- Follows a turning eccentric and passes its push to a rocking lever, in a water-driven pool cleaner.
- Turns on a plastic stub that tapers from 8.0 mm at the lever to 7.8 at its tip. Between the lever's face and the retaining head at the tip there are 9.4 mm.
- The stub's axis lies 23.1 mm from the middle of the fork. The eccentric there has a radius of 11 mm, and wants 0.1 mm of clearance.
- The eccentric's surface has a moulding taper of 0.55°, and is thinner toward the lever.
- Radial load up to 42 N in a jam; about 220 rpm. Wet, gritty, never greased.
- 80,000 a year, four to a cleaner.

The distances leave a radius of 23.1 − 11 − 0.1 = 12 mm, and the stub's length a width of 9 mm with 0.2 at each end.

The eccentric is slightly conical, but the stub tapers the other way by the same angle, and the loaded roller leans with it. A straight cylinder would lie flat only until the push twists the lever, and then ride on one edge. The tread is therefore crowned: it falls by 0.06 mm from the middle to each side, which over 4.5 mm is a slope of 0.76°. Contact stays near the middle as long as the lever twists by less. How far it twists in its bearings at 42 N is still to be measured; if it is more than 0.76°, the crown must be deeper.

Acetal suits a wet bearing without grease. On the 8.3 mm bore the pressure is only 42 / (8 × 9) = 0.6 MPa.

A solid ring nearly 8 mm thick would sink and go out of round. The section is an H instead: a hub of about 2 mm, a web of 2.6 and a rim of 2.5. Both sides are alike, so it cannot be fitted the wrong way round. It is gated on the web, 3.2 mm below the hub's faces, so that the gate's stub rubs on neither the lever nor the retaining head, and stays off the tread.

The part in CadQuery (millimetres):

```python
"""Fork roller. It turns about z, and z = 0 is the middle of its width."""

import cadquery as cq

PLAY = 0.3
ROLLER_D = 24
ROLLER_W = 9
STUB_D = 8

r, hole, w = ROLLER_D / 2, STUB_D / 2 + PLAY / 2, ROLLER_W / 2
side = [(hole, w), (hole + 1.9, w), (hole + 2, 1.3), (r - 2.5, 1.3), (r - 2.4, w), (r - 0.06, w)]
roller = (
    cq.Workplane("XZ")
    .polyline([(x, -z) for x, z in side] + [(r, 0)] + side[::-1])
    .close()
    .revolve(360, (0, 0, 0), (0, 1, 0))
    .edges("%CIRCLE")
    .edges(cq.selectors.RadiusNthSelector(-2))
    .fillet(0.5)
)

result = roller
```
